- Needed: 40,000 a year, two to each slide-in module of a network switch.
- Job: earth the module's steel flange to the bay wall facing it, and close the gap between them to radio noise. Contacts no more than 6 mm apart.
- Datum: middle of the flange's outer face. The flange is 1 mm thick, bare and flat for 4.2 mm towards the front and the rear, and 165 long.
- Openings through the flange, 4.9 wide, at 0, ±39.2 and ±78.4 along it. At each place one begins 3.6 in front of the datum and one 3.6 behind it. Behind the rear ones, 1.1 mm is free; 2.5 mm is free below the flange's outer face.
- Gap to the bay wall: 0.8 mm, and 0.6 to 1.0 with play.
- The bay's edge arrives from the rear and slides across; the module is also pulled out again. Friction at most 15 N.
- Dry indoor air.

A contact that works over a gap of 0.6 to 1.0 has to be soft, so I use an arch of 0.05 mm stainless 301, stamped in a progressive die. It stands 1.2 high and is squeezed by 0.2 to 0.6.

The crest's radius is 5. Pressing it flat costs 190,000 × 0.05 / (2 × 5) = 950 MPa, which hard-rolled 301 springs back from.

Slits of 0.45 down the rear slope make 33 fingers at 4.9 pitch. The front slope stays in one piece and ties them together. Both slopes fall at 25° right to the flange, so the bay's edge never meets a free tip.

Every eighth finger carries a hook at each end, 4.45 wide for the 4.9 openings. The hooks close to 6.1 under the 7.2 land, and flared tips spread them as the strip is pressed on.

As a beam 7.35 long between its toes, each finger gives 48 × 190,000 × (4.45 × 0.05³ / 12) / 7.35³ = 1.06 N per mm of squeeze. I therefore estimate 14 N of pressure from all 33 at the middle gap of 0.8, and 21 N at the tightest, 0.6. With a friction coefficient of 0.6 that makes up to about 13 N of friction, little below the 15 allowed; this is to be tested at the tightest gap.

CAD program (CadQuery, mm):

```python
"""Finger strip. Slotted spring arch whose slopes run right down to the flange; every eighth finger hooks round the flange's land."""

import math
import cadquery as cq

FINGERS = 33
FINGER_PITCH = 4.9
HOOK_EVERY = 8
SLIT = 0.45
NICK = 0.5  # in the front slope's edge, opposite each slit
FINGER_W = FINGER_PITCH - SLIT
STRIP_T = 0.05
STRIP_H = 1.2
STRIP_L = FINGERS * FINGER_PITCH - SLIT
CREST = 0.2
ARCH_R, ARCH_ANGLE = 5, 25
HOOK_R, HOOK_OVER, HOOK_DROP = 0.3, 0.1, 0.3
BARB, BARB_ANGLE = 0.75, 55
LEAD_IN, LEAD_IN_ANGLE = 0.8, 100
HOOK_X = [(i - (FINGERS - 1) / 2) * FINGER_PITCH for i in range(0, FINGERS, HOOK_EVERY)]
SLIT_X = [(i - FINGERS / 2) * FINGER_PITCH for i in range(1, FINGERS)]
ARCH_SIN, ARCH_COS = math.sin(math.radians(ARCH_ANGLE)), math.cos(math.radians(ARCH_ANGLE))
SLOPE = (STRIP_H - STRIP_T - ARCH_R * (1 - ARCH_COS)) / ARCH_SIN
TOE = CREST / 2 + ARCH_R * ARCH_SIN + SLOPE * ARCH_COS
STRIP_LEGS = [(CREST / 2, -ARCH_ANGLE, ARCH_R), (SLOPE + HOOK_OVER, ARCH_ANGLE - 90, HOOK_R),
              (HOOK_DROP, -BARB_ANGLE, HOOK_R), (BARB, LEAD_IN_ANGLE, HOOK_R)]


def ahead(point, distance, heading):
    """The point a distance away along a heading in degrees."""
    angle = math.radians(heading)
    return point[0] + distance * math.cos(angle), point[1] + distance * math.sin(angle)


def follow(profile, points):
    """Draw line, arc, line, arc ... and a last line through the points."""
    for start, middle, end in zip(points[0::3], points[1::3], points[2::3]):
        profile = profile.lineTo(*start).threePointArc(middle, end)
    return profile.lineTo(*points[-1])


# Middle of the sheet: start, middle and end of each bend, then the tip
point, heading = (0, STRIP_H - STRIP_T / 2), 0
stations = []
for straight, angle, radius in STRIP_LEGS:
    point = ahead(point, straight, heading)
    stations.append((point, heading))
    half_chord = 2 * (radius + STRIP_T / 2) * math.sin(math.radians(abs(angle) / 4))
    for _ in range(2):
        point = ahead(point, half_chord, heading + angle / 4)
        heading += angle / 2
        stations.append((point, heading))
stations.append((ahead(point, LEAD_IN, heading), heading))

outside = [ahead(p, STRIP_T / 2, h + 90) for p, h in stations]
inside = [ahead(p, STRIP_T / 2, h - 90) for p, h in stations]

profile = follow(cq.Workplane("YZ").moveTo(0, STRIP_H), outside).lineTo(*inside[-1])
profile = follow(profile, inside[-2::-1] + [(0, STRIP_H - STRIP_T)])
strip = profile.close().extrude(STRIP_L / 2, both=True).mirror("XZ", union=True)

# Plain fingers end on the flange
END_Y, END_Z = TOE + TOE * ARCH_SIN, TOE * ARCH_COS
ends = (
    cq.Workplane("YZ")
    .polyline([(-TOE, 0), (TOE, 0), (END_Y, END_Z), (END_Y, -TOE), (-END_Y, -TOE), (-END_Y, END_Z)])
    .close()
    .extrude((HOOK_EVERY * FINGER_PITCH - FINGER_W) / 2, both=True)
)
for a, b in zip(HOOK_X, HOOK_X[1:]):
    strip = strip.cut(ends.translate(((a + b) / 2, 0, 0)))

# Slits down the rear slope, nicks in the front one
slits = (
    cq.Workplane("XY")
    .pushPoints([(x, TOE - CREST / 2) for x in SLIT_X])
    .rect(SLIT, 2 * TOE)
    .extrude(STRIP_H)
)
nicks = (
    cq.Workplane("XY")
    .pushPoints([(x, NICK * ARCH_COS - TOE - TOE / 2) for x in SLIT_X])
    .rect(SLIT, TOE)
    .extrude(STRIP_H)
)
result = strip.cut(slits).cut(nicks)
```
